Two joints of each robot arm are steadied on their right side by a 120 × 150 × 16 ball bearing, and we need the piece that carries its inner ring, 900 a year. Measured inward from a seat face in the aluminium cheek, the cheek is 10.5 thick with a Ø151 bore, has a Ø172.6 recess outside and six M5 threads on Ø162, and the bearing lies from 12 to 28, its outer ring sliding in the moving link. A loop of wiring passes through the middle and needs at least 95 mm clear, and hard braking loads the bearing with an estimated 4.5 kN across its axis, in both directions.

Between a 120 mm bearing bore and 95 mm of cable room, only a thin ring fits. A Ø108 bore leaves a 6 mm wall under the bearing. Even so, 4.5 kN acting 8 mm beyond the shoulder bends it with less than 1 MPa.

Steel is the right choice for the fit. The inner ring is pressed on with 0.02 mm on the diameter, and steel keeps this as the joint warms, where aluminium would grow more than the bearing. C45 tube is turned, drilled and blackened; starting from tube saves boring out most of the metal.

A flange of Ø172, 6 mm thick, takes the six screws. A pilot of Ø150.9 centres the hub in the cheek, and a Ø128 shoulder at 12 mm stops the inner ring without touching the outer one. Both ends of the bore have 2 mm chamfers, so the wiring doesn't rub on an edge.

CAD program (build123d, mm):

```python
"""Support hub."""

import math
from collections import namedtuple
from build123d import *

FLANGE_DROP = 97
STOCK = 2.5  # machining allowance on castings
LEAD_IN = 0.5
PLAY, WIDE_PLAY, PRESS = 0.015, 0.05, 0.01  # on the radius: pilots, pilots over 100, bearing seats
PITCH = {3: 0.5, 4: 0.7, 5: 0.8, 6: 1, 8: 1.25, 10: 1.5, 12: 1.75}
TAP_DRILL = {3: 2.5, 4: 3.3, 5: 4.2, 6: 5, 8: 6.8, 10: 8.5, 12: 10.2}
CLEAR = {3: 3.4, 4: 4.5, 5: 5.5, 6: 6.6, 8: 9, 12: 14}


def ring(pcd, count, start=0, at=(0, 0)):
    return [(at[0] + pcd / 2 * math.cos(a), at[1] + pcd / 2 * math.sin(a)) for a in (math.radians(start + 360 * k / count) for k in range(count))]


def grid(us, vs):
    return [(u, v) for u in us for v in vs]


def oblong(u0, u1, v0, v1, r=0):
    return [(u0 + r, v0 + r, r), (u1 - r, v0 + r, r), (u1 - r, v1 - r, r), (u0 + r, v1 - r, r)]


Reducer = namedtuple("Reducer", "size ratio d thick flange pcd count m out_d out_long out_pcd out_count out_m shaft bore reach grams")
REDUCERS = {
    "J1": Reducer(440, 80, 190, 35, 35, 178, 16, 6, 156, 26, 128, 12, 8, 60, 46, 24, 11500),
    "J2": Reducer(780, 170, 190, 47, 36, 178, 16, 6, 156, 26, 128, 12, 8, 40, 19, 0, 10000),
    "J3": Reducer(40, 100, 170, 26, 20, 158, 16, 6, 138, 24, 116, 8, 8, 60, 46, 11, 7000),
    "J4": Reducer(130, 55, 115, 40, 40, 106, 12, 5, 94, 10, 80, 6, 6, 46, 34, 25, 3000),
    "J5": Reducer(20, 50, 90, 14, 14, 83, 12, 3, 70, 16, 52, 12, 4, 14, 0, 12, 1200),
    "J6": Reducer(17, 50, 80, 12, 12, 74, 6, 3, 66, 18, 57, 8, 3, 10, 0, 31, 900),
}
OUTPUT_PINS = {"J1": (6, (64, 0)), "J2": (6, (63, 12.5)), "J3": (6, (58, 0)), "J4": (6, ring(80, 1, 60)[0]), "J5": (4, (26, 0)), "J6": (3, (28, 0))}  # diamond pins; each clocks the link on its output
R1, R2, R3, R4, R5, R6 = REDUCERS.values()
Seal = namedtuple("Seal", "d wide shoulder spigot spigot_long")
SEALS = {"J2": Seal(166, 8, 160, 149, 3.3), "J3": Seal(148, 6, 142, 131, 12.3), "J5": Seal(76, 4, 73, 66, 7.8), "J6": Seal(76, 6, 70, 62, 2.3)}
TRUNNION_SEAL = (12, 24, 4.5)  # keeps the wrist's grease off the J6 belt
BEARINGS = {"6824": (120, 150, 16), "6810": (50, 65, 7), "6900": (10, 22, 6)}
MITRE_KEY = 10
OUTPUT_FACE = {"J1": 257, "J2": 83, "J3": 65, "J4": 271, "J5": 36.5, "J6": -76}  # along the joint's axis
HUB_FLANGE, HUB_PILOT, HUB_BORE, HUB_PCD, HUB_WALL = 172, 151, 108, 162, 12
TRUNNION_FLANGE, TRUNNION_PILOT, TRUNNION_PCD, TRUNNION_SEAT = 86, 66, 77, 55
TUBE_SCREW_PCD = {"J1": 58, "J4": 43}
J6_ZERO_AT = [(12, -40), (0, -82)]
FORK_GAP = 45.5
WRIST_HALF = 44
DISC_D, DISC_BACK, DISC_FACE = 90, -74, -89
FLANGE_SPIGOT, FLANGE_RECESS, FLANGE_PIN, FLANGE_PCD = 49.98, 25.01, 6, 40  # ISO 9409-1-40-4-M6: the middles of 50 h8 and 25 H7, and 6 H7
WAYS = {"+X": (1, 0, 0), "-X": (-1, 0, 0), "+Y": (0, 1, 0), "-Y": (0, -1, 0), "+Z": (0, 0, 1), "-Z": (0, 0, -1)}


def spot(way, level, at=(0, 0)):
    """The point (u, v) on the face that looks along way. A slanted face is given as a Plane."""
    if isinstance(way, Plane):
        return way.from_local_coords((*at, level))
    u, v = at
    return Vector({"X": (level, u, v), "Y": (u, level, v), "Z": (u, v, level)}[way[1]])


def seat(way, level, at=(0, 0), turn=0):
    """The plane at that point, its x turned from u toward v."""
    toward = spot(way, 0, ring(2, 1, turn)[0]) - spot(way, 0)
    return Plane(spot(way, level, at), x_dir=toward, z_dir=way.z_dir if isinstance(way, Plane) else WAYS[way])


def tangents(outline):
    """The outward direction, as an angle, of the straight that leaves each circle."""
    return [math.atan2(b[1] - a[1], b[0] - a[0]) - math.acos((a[2] - b[2]) / math.dist(a[:2], b[:2])) for a, b in zip(outline, outline[1:] + outline[:1])]


def corners(outline):
    """Start, middle and end of the arc on each circle."""
    out, angles = [], tangents(outline)
    for (u, v, r), a, b in zip(outline, angles[-1:] + angles, angles):
        sweep = (b - a) % math.tau if r >= 0 else -((a - b) % math.tau)
        out.append([(u + r * math.cos(a + sweep * f), v + r * math.sin(a + sweep * f)) for f in (0, 0.5, 1)])
    return out


def flat(outline):
    """The outline as a face on the XY plane."""
    if len(outline) == 1:
        return Face(Wire.make_circle(outline[0][2], Plane((*outline[0][:2], 0))))
    arcs, edges = corners(outline), []
    for (_, _, r), arc, following in zip(outline, arcs, arcs[1:] + arcs[:1]):
        if r:
            edges.append(Edge.make_three_point_arc(*arc))
        edges.append(Edge.make_line(arc[2], following[0]))
    return Face(Wire(edges))


def prism(outline, way, start, end, draft=0, edge=0, root=0):
    """The outline extruded along way from start to end, with draft; edge rounds the far end and root the near one."""
    if not isinstance(way, Plane) and way in ("-X", "+Y", "-Z"):
        outline = [(u, -v, r) for u, v, r in reversed(outline)]
    with BuildPart() as body:
        extrude(flat(outline), abs(end - start), dir=(0, 0, 1), taper=draft)
        if edge:
            fillet(body.faces().sort_by(Axis.Z)[-1].edges(), edge)
        if root:
            fillet(body.faces().sort_by(Axis.Z)[0].edges(), root)
    return seat(way, start) * body.solid()


def chamfered(profile):
    """A turned profile of (radius, z) or (radius, z, chamfer) as plain points."""
    out = []
    for before, here, after in zip(profile[-1:] + profile, profile, profile[1:] + profile[:1]):
        for other in (before, after) if len(here) > 2 else ():
            f = here[2] / math.dist(here[:2], other[:2])
            out.append((here[0] + (other[0] - here[0]) * f, here[1] + (other[1] - here[1]) * f))
        if len(here) == 2:
            out.append(here)
    return out


def turned(profile):
    with BuildPart() as body:
        with BuildSketch(Plane.XZ):
            Polygon(*chamfered(profile), align=None)
        revolve(axis=Axis.Z)
    return body.solid()


def sleeve(bore, outside, z0, z1):
    return turned([(bore / 2, z0), (outside / 2, z0), (outside / 2, z1), (bore / 2, z1)])


Facing = namedtuple("Facing", "what way level outline stock", defaults=(STOCK,))
Pocket = namedtuple("Pocket", "what way level outline depth")
Bore = namedtuple("Bore", "what way level at d depth cored fit", defaults=(True,))
BackFace = namedtuple("BackFace", "what way level at d opening far", defaults=(0,))  # a face behind a wall, cut through its opening; far: a smaller one that the cutter sinks into
LineBore = namedtuple("LineBore", "what way level at d depth opening", defaults=(0,))  # finished through the opening on the far side, in one set-up with the seat there
Track = namedtuple("Track", "what way level radii swing depth corner")  # a curved groove about the origin, to both sides of u
SideCut = namedtuple("SideCut", "what way level outline depth away")  # a recess in a side wall, swept by a disc cutter that comes from away
Holes = namedtuple("Holes", "what way level points d depth")
Spots = namedtuple("Spots", "what way level points d depth")  # counterbores and spot faces
Reamed = namedtuple("Reamed", "what way level points d depth")
Taps = namedtuple("Taps", "what way level points d depth")


def curved(track):
    with BuildSketch(seat(track.way, track.level)) as groove:
        with BuildLine():
            inner = CenterArc((0, 0), track.radii[0] + track.corner, -track.swing, 2 * track.swing)
            outer = CenterArc((0, 0), track.radii[1] - track.corner, -track.swing, 2 * track.swing)
            for end in (0, 1):
                Line(inner @ end, outer @ end)
        make_face()
        offset(amount=track.corner)
    return Solid.extrude(groove.sketch.face(), seat(track.way, 0).z_dir * -track.depth)


def drilled_depth(cut):
    return cut.depth + (3 * PITCH[cut.d] if isinstance(cut, Taps) else 2 if isinstance(cut, Reamed) and cut.d > 5 else 0)


def drill_size(cut):
    return TAP_DRILL[cut.d] if isinstance(cut, Taps) else round(cut.d) - (0.2 if cut.d > 5 else 0.1) if isinstance(cut, Reamed) else cut.d


def drill_point(d):
    return d / 2 * math.tan(math.radians(20))


def removed(cut):
    """The solids that a machined feature takes away."""
    if isinstance(cut, Facing):
        return [prism(cut.outline, cut.way, cut.level, cut.level + cut.stock + 3)]
    if isinstance(cut, Pocket):
        return [prism(cut.outline, cut.way, cut.level, cut.level + cut.depth + 1).translate(seat(cut.way, 0).z_dir * -cut.depth)]
    if isinstance(cut, SideCut):
        return [prism(cut.outline, opposite(cut.way), cut.level, cut.level + cut.depth)]
    if isinstance(cut, Track):
        return [curved(cut)]
    r = cut.d / 2
    if isinstance(cut, BackFace):
        return [seat(cut.way, cut.level, cut.at) * sleeve(0, cut.d, -4, 0)]
    if isinstance(cut, LineBore):
        return [seat(cut.way, cut.level, cut.at) * sleeve(0, cut.d, -cut.depth, 0)]
    if isinstance(cut, Bore):
        mouth = [(r, -LEAD_IN), (r + LEAD_IN, 0)] if cut.fit else [(r, 0)]
        return [seat(cut.way, cut.level, cut.at) * turned([(0, -cut.depth), (r, -cut.depth), *mouth, (0, 0)])]
    if isinstance(cut, Spots):
        tool = sleeve(0, cut.d, -cut.depth, 1)
    else:
        core, deep = drill_size(cut) / 2, drilled_depth(cut)
        step = [] if isinstance(cut, Holes) else [(core, -cut.depth)] * (deep > cut.depth) + [(r, -cut.depth)]
        tool = turned([(0, -deep - drill_point(2 * core)), (core, -deep), *step, (r, 0.5), (0, 0.5)])
    return [seat(cut.way, cut.level, p) * tool for p in cut.points]


def output_screws(unit, at=(0, 0)):
    if unit is REDUCERS["J2"]:  # three beside each side of a motor's flange
        return [p for start in (-22.5, 0, 22.5) for p in ring(unit.out_pcd, 4, start, at)]
    return ring(unit.out_pcd, unit.out_count, 180 / unit.out_count, at)


def output_pin(joint, way, level, depth):
    d, at = OUTPUT_PINS[joint]
    return Reamed("output pin", way, level, [at], d + 2 * PLAY, depth)


def opposite(way):
    return {"+": "-", "-": "+"}[way[0]] + way[1]


HUB_END = HUB_WALL + BEARINGS["6824"][2]
TRUNNION_NOSE, TRUNNION_BACK, MITRE_SHAFT_ENDS, J6_PULLEY_SEAT = 31.5, TRUNNION_SEAT + 4, (15, 76), 65
SHAFT_FLAT, MITRE_SCREW = 0.7, 22
MITRE_SEAT = BEARINGS["6900"][0] + PRESS  # under both bearings, ground to 10 m5
KEY_OUTLINE = oblong(-1.5, 1.5, MITRE_SCREW - MITRE_KEY / 2, MITRE_SCREW + MITRE_KEY / 2, 1.45)
SEAL_LAND, TRUNNION_BOSS = TRUNNION_SEAL[0] / 2, TRUNNION_BACK + LEAD_IN + TRUNNION_SEAL[2]  # the land is induction hardened and ground
TUBES = {"J1": (40, 44, 68, 98), "J4": (30, 33, 52, 83.5)}  # bore, outside, flange, length
PROFILES = {
    "Support hub": [(HUB_BORE / 2, -6, 2), (HUB_FLANGE / 2, -6, LEAD_IN), (HUB_FLANGE / 2, 0), (HUB_PILOT / 2 - WIDE_PLAY, 0), (HUB_PILOT / 2 - WIDE_PLAY, HUB_WALL - 2, LEAD_IN),
                    (64, HUB_WALL - 2), (64, HUB_WALL), (60 + PRESS, HUB_WALL), (60 + PRESS, HUB_END, 1), (HUB_BORE / 2, HUB_END, 2)],
    "Wrist trunnion": [(11 + PRESS / 2, TRUNNION_NOSE, LEAD_IN), (25 + PRESS, TRUNNION_NOSE, 1), (25 + PRESS, WRIST_HALF), (27, WRIST_HALF), (27, FORK_GAP), (TRUNNION_PILOT / 2 - PLAY, FORK_GAP, LEAD_IN),
                       (TRUNNION_PILOT / 2 - PLAY, TRUNNION_SEAT), (TRUNNION_FLANGE / 2, TRUNNION_SEAT), (TRUNNION_FLANGE / 2, TRUNNION_BACK, LEAD_IN), (15, TRUNNION_BACK), (15, TRUNNION_BOSS, LEAD_IN),
                       (TRUNNION_SEAL[1] / 2, TRUNNION_BOSS, LEAD_IN), (TRUNNION_SEAL[1] / 2, TRUNNION_BACK + LEAD_IN), (11 + PRESS / 2, TRUNNION_BACK + LEAD_IN, 0.3),
                       (11 + PRESS / 2, TRUNNION_BACK - 6.05), (9.5, TRUNNION_BACK - 6.05), (9.5, TRUNNION_NOSE + 6), (11 + PRESS / 2, TRUNNION_NOSE + 6)],
    "Mitre shaft": [(0, MITRE_SHAFT_ENDS[0]), (5 - PRESS, MITRE_SHAFT_ENDS[0], LEAD_IN), (5 - PRESS, TRUNNION_NOSE - 1), (MITRE_SEAT / 2, TRUNNION_NOSE), (MITRE_SEAT / 2, TRUNNION_BACK), (SEAL_LAND, TRUNNION_BACK),
                    (SEAL_LAND, J6_PULLEY_SEAT - 2), (SEAL_LAND - 1, J6_PULLEY_SEAT), (4, J6_PULLEY_SEAT), (4, MITRE_SHAFT_ENDS[1], LEAD_IN), (0, MITRE_SHAFT_ENDS[1])],
    "Tool flange": [(0, 6.5 - FLANGE_DROP), (FLANGE_RECESS / 2, 6.5 - FLANGE_DROP), (FLANGE_RECESS / 2, -FLANGE_DROP, LEAD_IN), (FLANGE_SPIGOT / 2, -FLANGE_DROP, LEAD_IN), (FLANGE_SPIGOT / 2, DISC_FACE),
                    (DISC_D / 2, DISC_FACE, 1), (DISC_D / 2, DISC_BACK, LEAD_IN), (SEALS["J6"].spigot / 2, DISC_BACK, LEAD_IN), (SEALS["J6"].spigot / 2, OUTPUT_FACE["J6"]), (0, OUTPUT_FACE["J6"])],
    **{f"{joint} cable tube": [(bore / 2, -3, 2.5), (flange / 2, -3), (flange / 2, 0), *grid((REDUCERS[joint].bore / 2 - WIDE_PLAY,), (0, 7)), (d / 2, 8), (d / 2, long, LEAD_IN), (bore / 2, long, 1)]
       for joint, (bore, d, flange, long) in TUBES.items()},
}
TURNED_CUTS = {
    "Support hub": [Holes("screws", "-Z", -6, ring(HUB_PCD, 6), CLEAR[5], 7)],
    "Wrist trunnion": [Holes("screws", "+Z", TRUNNION_BACK, ring(TRUNNION_PCD, 4, 45), CLEAR[4], 5)],
    "Mitre shaft": [Pocket("keyseat", "+X", 5, KEY_OUTLINE, 1.8), Pocket("pulley flat", "+X", 4, oblong(-8, 8, 66.3, 73.3, 3.2), SHAFT_FLAT)],
    "Tool flange": [Spots("screw heads", "-Z", DISC_FACE, output_screws(R6), 6, 6), Holes("screws", "-Z", DISC_FACE + 6, output_screws(R6), CLEAR[3], 7.5),
                    Taps("tool screws", "-Z", -FLANGE_DROP, ring(FLANGE_PCD, 4, 45), 6, 10), Reamed("tool pin", "-Z", -FLANGE_DROP, ring(FLANGE_PCD, 1), FLANGE_PIN, 8),
                    output_pin("J6", "+Z", OUTPUT_FACE["J6"], 4), Reamed("zeroing hole", "-X", -DISC_D / 2, [J6_ZERO_AT[1]], 4, 6)],
    **{f"{joint} cable tube": [Holes("screws", "-Z", -3, ring(pcd, 2), CLEAR[3], 4)] for joint, pcd in TUBE_SCREW_PCD.items()},
}
name = "Support hub"
blank = turned(PROFILES[name])
cuts = TURNED_CUTS[name]

with BuildPart() as piece:
    add(blank)
    for kinds in ((Facing, Pocket, SideCut, BackFace, LineBore), (Bore, Spots, Track), (Holes, Reamed, Taps)):
        if tools := [tool for cut in cuts if isinstance(cut, kinds) for tool in removed(cut)]:
            add(tools, mode=Mode.SUBTRACT)

result = piece.part
```
